- Covers the circuit board at the bottom of a toy ball's spinning core, and must let cooling air and infrared light in.
- Datum: core axis, z 0 at the ball's seam.
- Pod above: a neck 10.4 mm across with a 0.8 mm wall, ending at z -28.8. From it a round-ended bar, 3.15 mm wide with end centres at x ±3.2, goes on down to the board, and leads pass beside it.
- Tray below: rim radius 13.1 mm at z -33.2. It is screwed upward and presses on this piece.
- Infrared receiver: on the board at 120°, 5 mm wide, from radius 6.8 to 11.6 mm, top at z -26.8. The board is fitted after the cover, from below.
- Light strip: 4 x 0.25 mm, leaving at 0° over the tray's rim, to be pinched there.
- 2,600 rpm; 300,000 a year.

Clamping between neck and tray holds the cover, so it needs no fasteners of its own. It is a shallow PP cone: a collar round the neck, a 0.8 mm ledge under the neck's end, and a flat rim at z -33.2 that meets the tray and presses on the strip.

Six windows, each 38 degrees wide and reaching from 7.6 to 11.6 mm radius, let air in. A further cut at 120 degrees, 5.9 mm wide, lets the receiver pass as the board comes up from below. The receiver then stands through the cover, its top 1 mm above the collar, and looks out over the cone, so the infrared light reaches it directly. A slot 3.3 mm wide clears the pod's bar, and the round hole inside the ledge leaves the leads their way.

All these openings run parallel to the axis, so the two mould halves form them by shutting on each other, without slides.

CAD program (build123d, mm):

```python
"""Tray cover."""

from math import cos, radians, sin
from build123d import *

BOSS_D = 3.0
WALL = 0.8
NECK_D, NECK_Z = 10.4, -28.8
TRAY_SCREWS = [(3.2, 0), (-3.2, 0)]
TRAY_R = 13.1
TRAY_TOP = -33.2
COLLAR_R, COLLAR_TOP, COVER_RIM_Z = 6.3, -27.8, -32.2
COVER_WINDOWS, WINDOW_IN, WINDOW_OUT, WINDOW_ARC = 6, 7.6, 12.0, 38
EYE_ANGLE = 120
EYE_AT = 8.0
EYE_W = 5.0
EYE_T = 2.8
EYE_BACK = 1.2
EYE_LENS_R = 2.0


def polar(r, angle):
    return r * cos(radians(angle)), r * sin(radians(angle))


def profile(*outlines):
    """Closed outlines of (radius, height), ready to revolve."""
    return Sketch([Face(Wire.make_polygon([(r, 0, z) for r, z in points])) for points in outlines])


seat = NECK_D / 2 + 0.1
with BuildPart() as part:
    revolve(profile([(0, NECK_Z), (seat, NECK_Z), (seat + 0.05, COLLAR_TOP), (COLLAR_R - 0.2, COLLAR_TOP), (COLLAR_R + 0.3, NECK_Z - 0.9), (WINDOW_OUT, COVER_RIM_Z + 0.2), (TRAY_R - 0.3, COVER_RIM_Z), (TRAY_R, COVER_RIM_Z - 0.3),
                     (TRAY_R, TRAY_TOP), (WINDOW_OUT - 0.2, TRAY_TOP), (COLLAR_R - 0.4, NECK_Z - 1.6), (seat, NECK_Z - WALL), (0, NECK_Z - WALL)]).faces(), Axis.Z)
    with BuildSketch(Plane.XY.offset(TRAY_TOP - 1)) as holes:
        SlotCenterToCenter(2 * TRAY_SCREWS[0][0], BOSS_D + 0.3)
        Circle(NECK_D / 2 - WALL - 0.1)
        with BuildSketch(mode=Mode.PRIVATE) as window:
            Polygon((0, 0), polar(2 * TRAY_R, -WINDOW_ARC / 2), polar(2 * TRAY_R, WINDOW_ARC / 2), align=None)
            Circle(WINDOW_OUT - 0.4, mode=Mode.INTERSECT)
            Circle(WINDOW_IN, mode=Mode.SUBTRACT)
        with PolarLocations(0, COVER_WINDOWS):
            add(window.sketch)
        # The receiver passes through here as the board goes in.
        with Locations(Rot(0, 0, EYE_ANGLE) * Pos(EYE_AT - EYE_BACK + (EYE_T + EYE_LENS_R) / 2, 0)):
            Rectangle(EYE_T + EYE_LENS_R + 0.3, EYE_W + 0.9)
    extrude(amount=COLLAR_TOP - TRAY_TOP + 2, mode=Mode.SUBTRACT)

result = part.part
```
